The battery door in a delivery robot's flat rear panel needs a removable, lockable cover, 60 a year. With heights from the floor, the door is 208 mm wide and reaches up to 298 mm. The cover must also hide four panel screws with 16 mm washers, 143 mm each side of the middle at 110 and 280 mm. The panel is free to 175 mm each side and up to 330 mm. Two locating pins with 4 mm rivet shanks go in at 85 mm each side, 200 mm up, and a 19 mm cam lock with 16 mm flats in the middle at 168 mm. The lock pulls against a sponge seal round the door with about 50 N; the seal is squeezed by 1.75 mm on the panel, but by only 0.8 mm along the bottom, where it lies on the battery tray's lip. Rain and kicks reach it.

Hiding the screws sets the width, and the door with its seal sets the height: 310 mm wide, from 66 to 314 mm up, which covers their washers with at least 4 mm to spare at the sides. The corners are rounded to 10 mm.

The thickness comes from the seal. The lock pulls at one point near the middle while the seal pushes round the edge. As the plate bows, the seal's push falls by about 34 N per mm. As a plate about 220 mm square, 2 mm aluminium resists with about 87 N per mm, so it bows by 50 / (87 + 34) = 0.4 mm. That leaves 1.3 mm of squeeze on the panel and 0.4 mm along the bottom, which is the weak side. A 1.5 mm plate, with 37 N per mm, would bow by 0.7 mm and leave only 0.1 mm along the bottom.

So the hatch is a flat 2 mm sheet of 5052, laser-cut, with no bends. Two 4 mm holes take the riveted pins, which carry the hatch's weight. The lock's cut-out is 19.2 mm across with flats 16.2 mm apart, so the barrel can't turn with the key. The edges are broken for hands, and powder coat protects against weather.

CAD program (CadQuery, mm):

```python
"""Hatch."""

import cadquery as cq

WAIST_Z = 200
HATCH_HALF = 155
HATCH_Z = (66, 314)
HATCH_PIN_SHANK = 4
HATCH_PIN_X = 85
LOCK_Z = 168
LOCK_D = 19
LOCK_FLATS = 16
SHEET_T = 2
BOTH = (-1, 1)


def make_hatch():
    """Over battery, fuses and the lid's hand release. It hangs by two pins in a beam of the frame behind the door, and its lock draws it onto its seal."""
    hatch = (
        cq.Workplane("XZ")
        .center(0, sum(HATCH_Z) / 2)
        .rect(2 * HATCH_HALF, HATCH_Z[1] - HATCH_Z[0])
        .extrude(SHEET_T)
        .edges("|Y")
        .fillet(10)
    )
    pins = (
        cq.Workplane("XZ")
        .pushPoints([(s * HATCH_PIN_X, WAIST_Z) for s in BOTH])
        .circle(HATCH_PIN_SHANK / 2)
        .extrude(SHEET_T)
    )
    # cut-out for a 19 cam lock
    flats = (
        cq.Workplane("XZ")
        .center(0, LOCK_Z)
        .rect(LOCK_FLATS + 0.2, 2 * LOCK_D)
        .extrude(SHEET_T)
    )
    lock = (
        cq.Workplane("XZ")
        .center(0, LOCK_Z)
        .circle(LOCK_D / 2 + 0.1)
        .extrude(SHEET_T)
        .intersect(flats)
    )
    return hatch.cut(pins).cut(lock)


result = make_hatch()
```
